We need 20,000 a year of a bellows suction cup, nominal 16 mm at the lip, that lifts 250 g at -60 kPa with twice that as holding force, from goods that may carry a film of mineral oil. Below the underside of its fitting's hexagon come a 4.4 mm stem, 5.5 mm long, and a 6.6 mm flange, 4.3 mm high, whose last 3.5 mm taper to 3 mm. A lock ring, 12 mm outside and 3 mm high, is pressed over the neck from above; it has a 9.3 mm bore and an 8.5 mm rib, 1.1 to 1.5 mm above its lower face.

Nitrile stands the oil. The lip is 17 mm with a 0.8 mm land, so vacuum acts on 186 mm²: 11.2 N, and half of that is 2.3 times the load.

Two 18 mm crests stand at a 6.8 mm pitch with 0.9 mm walls. A further waist of 9 mm is tucked right under the 10.6 mm neck, so the upper fold also hinges there. Inside it is 7.2 mm wide, which clears the fitting's nose where it reaches down into the bellows.

The neck's 4 mm bore squeezes the stem to seal. The collar is 8.3 mm as moulded and swells to 8.5 mm on the stem, which fills the ring's rib; three lugs of 9.1 mm keep the ring down. The cup is transfer moulded in one piece, and stretches by 92% as it is stripped off its core.

The part in CadQuery (millimetres):

```python
"""Cup 16."""

import math
import cadquery as cq

NITRILE_LAND = 0.8  # nitrile fills no finer lip
FLANGE_PLAY = 0.2
POCKET_M5 = 6.6 + FLANGE_PLAY  # round the M5 adapter's flange
BORE_M5 = 4


class Neck16:
    """For an M5 adapter and the small ring."""
    d = 10.6
    bore = BORE_M5  # as moulded: about a tenth under the stem, which it seals on
    grip = 5.5  # length of that bore
    pocket = POCKET_M5  # room under it for the flange or barb that holds the cup
    mouth = 0.55  # lead-in chamfer
    top_r = 0.5
    collar = 8.3  # the lock ring's seat
    collar_h = 4.3
    lugs = 9.1  # diameter over the collar's lugs


class Cup16:
    """Outside diameters, and heights above the lip."""
    lip = 17
    throat = 9.8  # the waist next to the lip
    throat_z = 2.9
    waist = 9.7
    root_r = 1  # radius in a waist
    crests = 2
    crest = 18
    crest_z = 6.2  # of the lowest crest
    pitch = 6.8
    crown_r = 0.25  # radius on a crest
    neck = Neck16
    neck_z = 17
    height = 24.4
    wall = 0.9
    roof_z = 17.2  # where the bellows' inside ends
    land = NITRILE_LAND  # the lip tapers to its edge, and stands on a land of this width
    fold_r = 0.25  # radius inside a crest
    band = 0.6  # straight land on a crest
    tuck = (9, 15.6)  # diameter and height of a last waist right under the neck


LIP_EDGE = 0.4  # height of the lip's edge
POCKET_R = 0.4  # on the pocket's corners, over which the waists are stripped
TUCK_R, HEEL_R = 0.4, 0.9  # in the waist under a neck, and on the neck's lower edge
STEP_R = 0.5  # on the neck's step
LUGS, LUG_ARC = 3, 56
LUG_Z = 1.5  # where a lug starts, above the neck's step
LUG_LAND, LUG_DEPTH = 0.2, 0.8
LUG_RAMP = 30  # degrees to the axis


def heading(a, b):
    """Direction of the straight that runs tangent from bend a to bend b."""
    dr, dz = b[0] - a[0], b[1] - a[1]
    return math.atan2(dz, dr) - math.asin((b[2] - a[2]) / math.hypot(dr, dz))


def rubber_section(bends):
    """A half section of straights and tangent arcs, closed along the axis.
    A bend is (r, z, radius): its centre, and a radius that is + round a crest, - in a waist and 0 at a corner."""
    bends = [(0, bends[0][1], 0), *bends, (0, bends[-1][1], 0)]
    half = cq.Workplane("XZ").moveTo(*bends[0][:2])
    for a, b in zip(bends, bends[1:]):
        way = heading(a, b)
        start, end = [(r + radius * math.sin(way), z - radius * math.cos(way)) for r, z, radius in (a, b)]
        if a[2]:
            half = half.tangentArcPoint(start, relative=False)
        half = half.lineTo(*end)
    return half.close()


def waists(cup):
    """The bends between the crests, from the one next to the lip to the one under the neck."""
    between = [(cup.waist, cup.crest_z + (k - 0.5) * cup.pitch, cup.root_r) for k in range(1, cup.crests)]
    return [(d / 2 + radius, z, -radius)
            for d, z, radius in [(cup.throat, cup.throat_z, cup.root_r), *between, (*cup.tuck, TUCK_R)]]


def crest(cup, z):
    """The bends of the crest at height z, with a straight band."""
    return [(cup.crest / 2 - cup.crown_r, z + side * cup.band / 2, cup.crown_r) for side in (-1, 1)]


def flank_slope(cup, z, waist):
    """The angle at which the flank runs from that waist to the crest at z."""
    r, waist_z, radius = waist
    return heading((r, z - abs(z - waist_z), radius), crest(cup, z)[0])


def fold_reach(cup, z, waist):
    """How far out the bend inside the crest at z may lie, if the flank toward that waist keeps its wall."""
    r, waist_z, radius = waist
    slope = flank_slope(cup, z, waist)
    return r + (abs(z - waist_z) * math.cos(slope) + radius - cup.wall - cup.fold_r) / math.sin(slope)


def waist_inside(cup, waist):
    """The bend inside a waist, at one wall's distance."""
    r, waist_z, radius = waist
    return r, waist_z, radius - cup.wall


def cup_outside(cup):
    """Lip, folds, shoulder, neck and collar."""
    neck, top = cup.neck, cup.height
    throat, *upper = waists(cup)
    bends = [(cup.lip / 2, 0, 0), (cup.lip / 2, LIP_EDGE, 0), throat]
    for k, waist in enumerate(upper):
        bends += [*crest(cup, cup.crest_z + k * cup.pitch), waist]
    step_z = top - neck.collar_h
    bends += [(neck.d / 2 - HEEL_R, cup.neck_z, HEEL_R),
              (neck.d / 2 - STEP_R, step_z - STEP_R, STEP_R), (neck.collar / 2, step_z, 0),
              (neck.collar / 2 - neck.top_r, top - neck.top_r, neck.top_r), (neck.bore / 2, top, 0)]
    return rubber_section(bends)


def cup_inside(cup):
    """The air space: from the lip's land it follows the folds at one wall's distance, then narrows to pocket and neck bore."""
    neck, top, outer = cup.neck, cup.height, waists(cup)
    bends = [(cup.lip / 2 - cup.land, 0, 0)]
    for k in range(cup.crests):
        z = cup.crest_z + k * cup.pitch
        bends += [waist_inside(cup, outer[k]), (min(fold_reach(cup, z, waist) for waist in outer[k:k + 2]), z, cup.fold_r)]
    catch_z = top - neck.grip
    bends += [waist_inside(cup, outer[-1]), (neck.pocket / 2 + POCKET_R, cup.roof_z, -POCKET_R),
              (neck.pocket / 2 - POCKET_R, catch_z - POCKET_R, POCKET_R), (neck.bore / 2, catch_z, 0),
              (neck.bore / 2, top - neck.mouth, 0), (neck.bore / 2 + neck.mouth, top, 0)]
    return rubber_section(bends)


def lug_section(cup):
    """A 45 degree catch beneath and a ramp on top for the lock ring; its root lies within the collar's wall."""
    neck = cup.neck
    z, root = cup.height - neck.collar_h + LUG_Z + (neck.lugs - neck.collar) / 2, neck.lugs - 2 * LUG_DEPTH
    ramp_h = LUG_DEPTH / math.tan(math.radians(LUG_RAMP))
    corners = [(root, z - LUG_DEPTH), (neck.lugs, z), (neck.lugs, z + LUG_LAND), (root, z + LUG_LAND + ramp_h)]
    return cq.Workplane("XZ").polyline([(d / 2, z) for d, z in corners]).close()


cup = Cup16

part = cup_outside(cup).revolve(360, (0, 0, 0), (0, 1, 0))
lug = lug_section(cup).revolve(LUG_ARC, (0, 0, 0), (0, 1, 0))
for k in range(LUGS):
    part = part.union(lug.rotate((0, 0, 0), (0, 0, 1), k * 360 / LUGS - LUG_ARC / 2))
part = part.cut(cup_inside(cup).revolve(360, (0, 0, 0), (0, 1, 0)))

result = part
```
